- Job: carries the pull of a screw through two plastic walls that hold a drone's arm bracket.
- Stack, from outside: bracket flange, 4.2 mm; frame wall, 4.3 mm; tapped plate of aluminium 6061-T6. Both walls are glass-filled polyamide with 7.0 mm holes in line.
- Screw: M5 with an 8.5 mm head, tightened to about 3 kN.
- Rotor thrust tries to lift the flange off its seat, with up to 660 N at one screw.
- Wet, with crop chemicals.
- Annual need: 8,000.

Two loads meet here, and they should take different paths. The 3 kN of the tightened screw would make the plastic creep, so a steel tube carries it straight to the tapped plate. It is 8.55 mm long under its collar, the height of both walls to a few hundredths. At 6.9 mm outside and 5.2 mm inside it has 16 mm² of section, so it sees about 185 MPa. The tightest spot is its chamfered end: 6.5 mm across, it has only 12 mm² and presses on the plate at about 250 MPa. The plate's alloy yields at about 275 MPa, so the plate holds, with little to spare.

The 660 N of the flange still has to reach the screw. An 8.5 mm head alone would bear on only 18 mm² of plastic round the hole, at 36 MPa. A collar 10 mm wide and 1 mm thick gives 40 mm² and brings that down to 16 MPa.

Stainless 303 withstands the spray and turns freely. It must be cold-drawn bar, which yields at about 400 MPa: annealed, it yields at about 240 MPa, less than the chamfered end has to bear. The piece is finished and parted off in one chucking.

The model, in build123d:

```python
"""Corner bracket sleeve."""

from build123d import *

BLOCK_WALL = 4
BRACKET_SLEEVE_D, BRACKET_SLEEVE_BORE, BRACKET_GRIP, SEAT_WALL = 7, 5.2, 4.25, BLOCK_WALL + 0.3  # steel sleeves take the screws' pull off the polyamide


def turned(profile, plane=Plane.XY, mode=Mode.ADD):
    """A profile of (radius, height), revolved about the plane's normal."""
    face = Face(Wire.make_polygon([plane.from_local_coords((r, 0, h)) for r, h in profile]))
    return revolve(face, Axis(plane.origin, plane.z_dir), mode=mode)


def bracket_sleeve_profile(length, d):
    r, collar = d / 2 - 0.05, d / 2 + 1.5
    return [(r - 0.2, -length), (r, 0.2 - length), (r, 0), (collar, 0), (collar, 1)]


length = BRACKET_GRIP + SEAT_WALL
d = BRACKET_SLEEVE_D

with BuildPart() as sleeve:
    turned([(0, -length), *bracket_sleeve_profile(length, d), (0, 1)])
    Hole(BRACKET_SLEEVE_BORE / 2)

result = sleeve.part
```
